A printer's gantry slides on two 12 mm ground rods, each held at both ends from a side wall. Design the holder for a rod's end. It is also the gantry's end stop.

Datum: the rod's axis, level and parallel to the wall.

- The wall's inner face is 29 mm from the axis. The wall is 5 mm thick, with 5.5 mm holes 8 mm above and below the axis and a reamed 3 mm hole level with it.
- At the rear, 19 mm remain along the rod between the gantry at the end of its travel and a cross wall. The side wall's three holes lie in the middle, 9.5 mm from the cross wall.
- One holder carries a home sensor: underside 14 mm above the axis, M3 screw 11 mm toward the wall.
- Load: up to 30 N of gantry weight; up to 105 N along the rod if the drive runs into this stop first.

The rods are set parallel at assembly and must return to that position after service. 1,600 a year.

The forces are small; position is what counts. The holder is therefore a solid block, milled from 6061-T6, with its 12 mm bore reamed square to the end faces.

It is 18 mm long along the rod, which leaves 0.5 mm to the gantry at the end of its travel and 0.5 mm to the cross wall. The flat end face serves as the stop. An M4 set screw from the side away from the wall clamps the rod.

Two M5 threads, 12 mm deep, take the wall screws. Their clearance holes let the rod's end be raised or lowered by 0.25 mm until the rods are parallel; sideways the wall sets it. A 3 mm dowel between the screws then fixes the place, so that the holder returns there after service.

If the holder's dowel hole were finished beforehand, like the wall's, the dowel would enter only at the nominal place and undo the setting, by up to 0.25 mm. The milled part therefore has no dowel hole. Once the rod is set and the screws are tight, it is drilled through the wall's hole, 2.8 mm wide and 8 mm deep, and reamed to 3 mm over 6 mm of depth. From then on the holder belongs to its place; a new one is set and drilled afresh.

The block is 28 mm high, so its top lies 14 mm above the axis, where the sensor needs it. Every holder gets the sensor's M3 thread: one part then fits all four places.

The model, in build123d:

```python
"""Rod holder. The rod's axis is drawn as z, with the origin at the middle of the holder's length; x points to the wall, y up."""

from build123d import *

X, Y, Z = Vector(1, 0, 0), Vector(0, 1, 0), Vector(0, 0, 1)
HANGING = (Align.CENTER, Align.CENTER, Align.MAX)
PITCH = {2.5: 0.45, 3: 0.5, 4: 0.7, 5: 0.8, 6: 1, 12: 1}
WALL_X = 297
Y_ROD_X = 268
HOLDER_W = 18


def at(origin, z=Z, x=None):
    return Location(Plane(origin, x_dir=x, z_dir=z))


def drill(d, depth, out, *spots, lead=0):
    """Holes from the face that looks along out; lead: a chamfer at the mouth."""
    with Locations(*(at(spot, out) for spot in spots)):
        Cylinder(d / 2, depth, align=HANGING, mode=Mode.SUBTRACT)
        if lead:
            Cone(d / 2, d / 2 + lead, lead, align=HANGING, mode=Mode.SUBTRACT)


def tap(d, depth, out, *spots, through=False):
    drill(d, depth, out, *spots)
    if not through:
        drill(round(d - PITCH[d], 2), depth + 2 * PITCH[d], out, *spots)


def rounded_outline(corners):
    """A face through (x, y) or (x, y, radius) corners."""
    face = Face(Wire.make_polygon([c[:2] for c in corners]))
    for x, y, r in (c for c in corners if len(c) == 3):
        face = face.fillet_2d(r, [face.vertices().sort_by_distance((x, y, 0))[0]])
    return face if face.normal_at().Z > 0 else -face


reach = WALL_X - Y_ROD_X
with BuildPart() as holder:
    extrude(rounded_outline([(-14, -14, 3), (reach, -14), (reach, 14), (-14, 14, 3)]), amount=HOLDER_W / 2, both=True)
    drill(12, HOLDER_W, Z, (0, 0, HOLDER_W / 2), lead=0.5)
    tap(4, 9, -X, (-14, 0, 0), through=True)
    tap(5, 12, X, (reach, -8, 0), (reach, 8, 0))
    # the dowel's hole is drilled and reamed through the wall's, once the rod is set
    tap(3, 7, Y, (11, 14, 0))  # for a home sensor

result = holder.part
```
